Children hold their hands in a lit bay to have them photographed. This part closes the bay's back and sides. Datum: the front face of the robot's steel mast, on its centre line, level with the rim of the tray below.
- Mast: two M4 threads at x ±15, 105 mm up.
- Tray: its dish is 20 mm deep within x ±98 and rises to the rim at x ±132. This part's lower edge is bonded to it.
- The chest's lower edge is 98 mm up, and the bay roof's bracket on the mast starts at 113 mm.
- The robot's rear skin, 347 mm wide inside, wraps the first 10 mm forward of the datum.
- A bottle holder is screwed to the left side with two M4 screws, 43 mm forward, 9 and 49 mm up. A third screw, 26 mm below the datum, holds it to the tray's wall, so that the tray shares the load; a child may pull on it with 100 N.
- Wiped with disinfectant daily. 300 a year.

This is a band round three sides, so it can be a flat blank with two bends. I rout it from 3 mm white ABS, as a laser would scorch the edges and give off toxic fumes, and bend it hot over a form, which costs less than a forming tool. The inside radius is 20 mm, so a cloth reaches into the corners.

At 344 mm wide it is narrower than the rear skin by 1.5 mm a side, and the round corners, which are all that the skin wraps, clear it by nearly 5 mm. The cheeks run 68 mm forward, enough to put the bottle holder's screws well inside the sheet.

The lower edge drops 20 mm in the middle and rises at both ends in the same S-curve as the dish. A straight edge from x = 99 to 126 would leave more than 3 mm open on each slope, where dirt and disinfectant get in, and the router cuts a curve as easily. On the slopes at most 0.1 mm is left, which the bond fills. The upper edge stops 1 mm under the chest. Only a tongue 52 mm wide goes higher, to reach the two threads in the mast, and it ends 1 mm below the roof's bracket.

The model, in build123d:

```python
"""Bay liner. The bay's back wall and cheeks; its lower edge follows the dish.

The origin is 10 mm in front of the mast's face, level with the tray's rim; y points back and z up. The constants give heights from the floor.
"""

import math
from build123d import *

FORMED = 0.1  # left beside a formed wall, which comes out a little full
TRAY_Z = 693
RIM_Z = 713
TRAY_HALF = 98
TRAY_RAMP = 34
TORSO_Z = 811
CLEAR = {3: 3.4, 4: 4.5, 5: 5.5, 6: 6.6, 8: 9, 10: 10.5}  # clearance holes
MAST_FRONT = 10
MAST_SCREW_X = 15
LINER_T, LINER_HALF, LINER_WING, LINER_BEND, LINER_SCREW_Z = 3, 172, -58, 20, 818
ROOF_Z = 826
HOLDER_Y = -33
HOLDER_SCREWS = (722, 762)
FRONT = Plane(origin=(0, 0, 0), x_dir=(1, 0, 0), z_dir=(0, -1, 0))  # x to the right, y up, z toward the child
UP = (0, 0, 1)
FORE = (0, -1, 0)
LEFT = (-1, 0, 0)


def flange(root, out, up, width, leg, t, r, angle=90):
    """A bend and its leg. root: the middle of the sheet's edge on the outside of the bend; out: the way the sheet runs; up: the way it turns."""
    a, axis = math.radians(angle), Vector(out).cross(Vector(up))
    spot = lambda radius, turn, run=0: (radius * math.sin(turn) + run * math.cos(turn), t + r - radius * math.cos(turn) + run * math.sin(turn))
    with BuildPart(mode=Mode.PRIVATE) as bent:
        with BuildSketch(Plane(root, out, axis)):
            with BuildLine():
                for radius in (r, r + t):
                    ThreePointArc(spot(radius, 0), spot(radius, a / 2), spot(radius, a))
                Line(spot(r, 0), spot(r + t, 0))
                Polyline(spot(r, a), *([spot(r, a, leg), spot(r + t, a, leg)] if leg else []), spot(r + t, a))
            make_face()
        extrude(amount=width / 2, both=True)
    return bent.part


def at(x, y, z, way=UP):
    """A place whose z points along way."""
    return Plane((x, y, z), z_dir=way).location


def pair(x, *rest):
    return [(-x, *rest), (x, *rest)]


half, back = LINER_HALF - LINER_BEND - LINER_T, MAST_FRONT
top, rim, floor = TORSO_Z - 1 - RIM_Z, FORMED, TRAY_Z - RIM_Z
# The dish's S-curve: the control points of two Bezier curves that meet halfway up
slope = [(TRAY_HALF + TRAY_RAMP * k / 6, floor + (rim - floor) * share) for k, share in enumerate((0, 0, 0.1875, 0.5, 0.8125, 1, 1))]
with BuildPart() as liner:
    with BuildSketch(FRONT.offset(-back)):
        with BuildLine():
            Line((0, floor), slope[0])
            Bezier(*slope[:4])
            Bezier(*slope[3:])
            Polyline(slope[-1], (half, rim), (half, top), (26, top), (26, ROOF_Z - 1 - RIM_Z), (0, ROOF_Z - 1 - RIM_Z))
            mirror(about=Plane.YZ)
        make_face()
        with Locations(*pair(MAST_SCREW_X, LINER_SCREW_Z - RIM_Z)):
            Circle(CLEAR[4] / 2, mode=Mode.SUBTRACT)
    extrude(amount=LINER_T, dir=FORE)
    for side in (-1, 1):
        add(flange((side * half, back, (rim + top) / 2), (side, 0, 0), FORE, top - rim, back - LINER_BEND - LINER_T - LINER_WING, LINER_T, LINER_BEND))
    with Locations(*[at(-LINER_HALF, HOLDER_Y, z - RIM_Z, LEFT) for z in HOLDER_SCREWS]):
        Hole(CLEAR[4] / 2, 2 * LINER_T)

result = liner.part
```
